Process gas for a plasma chamber leaves a valve sideways and has to reach a tee higher up on the same panel. Design the line between them.

- Both fittings are compression type for 6 mm tube, with sockets 12 mm deep and 4 mm bores.
- Datum: the mouth of the valve's socket, which faces right. The tee's socket mouth is 75 mm to the right and 75 mm up, and faces down. Both axes lie in one plane, parallel to the panel and 12.7 mm in front of it.
- The gas is oxygen or argon at up to 1.5 bar, with a flow of 100 cm³/min.
- The inside must be clean enough for oxygen and shed no particles.
- The nuts need straight, round tube to grip.
- The valve is screwed to the panel. The tee is held only by its tubes, and is free to move until the nuts are tight.
- One per machine, 40 machines a year.

Dry oxygen and a particle-free bore call for 316L stainless, cleaned for oxygen. The fittings fix the outside at 6 mm. I take a 4 mm bore to match theirs, so there is no step to trap dirt. The 1 mm wall is far more than 1.5 bar needs, but the nuts can grip it without crushing it.

A single bend joins the two sockets with no joint in between, so there are only two places that could leak. Each leg is 87 mm to the corner: 75 mm of distance and 12 mm in the socket. The bend has a radius of 20 mm on the centre line, over three times the tube's diameter, which keeps the section close to round.

That leaves 55 mm of straight tube outside each socket, ample for the nut to slide back during fitting. A rigid elbow can't enter two fixed sockets at right angles, so the tube goes up into the loose tee first, and both then slide left together until the tube is home in the valve. The cut length is 67 + 67 + 31.4 = 165 mm. The bend lies in one plane, so a hand bender with a stop is enough.

CAD program (CadQuery, mm):

```python
"""Branch tube. x runs right and y up, from the tube's end at the bottom of the valve's socket; the socket's mouth, the brief's datum, is at x = 12."""

import cadquery as cq

GAS_ZS = (600, 500)
GAS_TUBE_D = 6
GAS_BORE = 4
GAS_SOCKET = 12
GAS_BEND_R = 20
GAS_VALVE_U = -230
GAS_TEE_U = -117
GAS_VALVE_HALF = 38
GAS_TEE_HALF = 25

run, rise = GAS_TEE_U - GAS_VALVE_U - GAS_VALVE_HALF + GAS_SOCKET, GAS_ZS[0] - GAS_ZS[1] - GAS_TEE_HALF + GAS_SOCKET
path = (
    cq.Workplane("XY")
    .moveTo(0, 0)
    .lineTo(run - GAS_BEND_R, 0)
    .tangentArcPoint((run, GAS_BEND_R), relative=False)
    .lineTo(run, rise)
)
tube = cq.Workplane("YZ").circle(GAS_TUBE_D / 2).circle(GAS_BORE / 2).sweep(path)

result = tube
```
